- Upper bearer for the two folding blades of a drone propeller. Datum: rotor axis, with x through both blade pivots.
- Pivots: M4 screws at x = ±36 mm, each through a steel sleeve 7.8 mm outside that the plate clamps.
- A lower yoke, 28 mm wide, has two posts level with the sleeves, from x = 17 to 22.5 mm on each side.
- Each blade's top washer, 24 mm across, lies 0.2 mm under the plate. A 15 × 2 mm O-ring presses on it, so that the blade stays where it is set.
- Four M3 socket screws below, on a 30 mm circle at 45°, must be reachable with the plate on.
- At 3,900 rpm each blade pulls outward with an estimated 2 kN, half of it on this plate.
- Rain and spray. 400 a year.

The two blades pull against each other, so the plate is mainly a tie. I mill it from 4 mm aluminium 6061 flat bar, 28 mm wide like the yoke and rounded about each pivot, 100 mm long in all.

The weakest section crosses the middle slot and two key holes. It leaves 28 − 10 − 6.8 = 11.2 mm of width, so 1 kN gives 22 MPa.

A groove 1.4 mm deep and 2.8 mm wide surrounds each pivot on the underside. With the 0.2 mm gap the O-ring has 1.6 mm of height, a squeeze of 20 %, which sets the blade's friction. Four 3.4 mm holes let a key reach the screws below, so the propeller comes off whole. The top edge has a 1 mm chamfer.

CAD program (FreeCAD, mm):

```python
"""Yoke plate."""

import math
import FreeCAD as App
import Part
from FreeCAD import Vector

CLEAR = {2.5: 2.9, 3: 3.4, 4: 4.5, 5: 5.5}
PROP_CIRCLE = 30
PIVOT_X = 36
PIVOT_HOLE = 4.2
YOKE_W = 28
CAP_T = 4
BLADE_RING, BLADE_GROOVE = (15, 2), (2.8, 1.4)  # an O-ring in the top plate, squeezed 20 %, sets the blade's friction


def polar(r, angle):
    return r * math.cos(math.radians(angle)), r * math.sin(math.radians(angle))


def circle_of(r, count, start=0):
    return [polar(r, start + 360 * k / count) for k in range(count)]


def holes(d, places, z0, z1):
    return [Part.makeCylinder(d / 2, z1 - z0, Vector(x, y, z0)) for x, y in places]


def slot(centers, width, height):
    x, r = centers / 2, width / 2
    wire = Part.Wire([
        Part.LineSegment(Vector(-x, -r, 0), Vector(x, -r, 0)).toShape(),
        Part.Arc(Vector(x, -r, 0), Vector(x + r, 0, 0), Vector(x, r, 0)).toShape(),
        Part.LineSegment(Vector(x, r, 0), Vector(-x, r, 0)).toShape(),
        Part.Arc(Vector(-x, r, 0), Vector(-x - r, 0, 0), Vector(-x, -r, 0)).toShape(),
    ])
    return Part.Face(wire).extrude(Vector(0, 0, height))


PROP_SCREWS = circle_of(PROP_CIRCLE / 2, 4, 45)
PIVOTS = ((PIVOT_X, 0), (-PIVOT_X, 0))

part = slot(2 * PIVOT_X, YOKE_W, CAP_T)
part = part.makeChamfer(1, [e for e in part.Edges if e.CenterOfMass.z > CAP_T - 0.01])

cuts = [slot(30 - 10, 10, CAP_T)]
for x, y in PIVOTS:
    outer = Part.makeCylinder((sum(BLADE_RING) + BLADE_GROOVE[0]) / 2, BLADE_GROOVE[1], Vector(x, y, 0))
    inner = Part.makeCylinder((sum(BLADE_RING) - BLADE_GROOVE[0]) / 2, BLADE_GROOVE[1], Vector(x, y, 0))
    cuts.append(outer.cut(inner))
cuts += holes(PIVOT_HOLE, PIVOTS, 0, CAP_T)
cuts += holes(CLEAR[3], PROP_SCREWS, 0, CAP_T)  # for the key, so that the propeller comes off whole

result = part.cut(cuts)
Part.show(result)
```
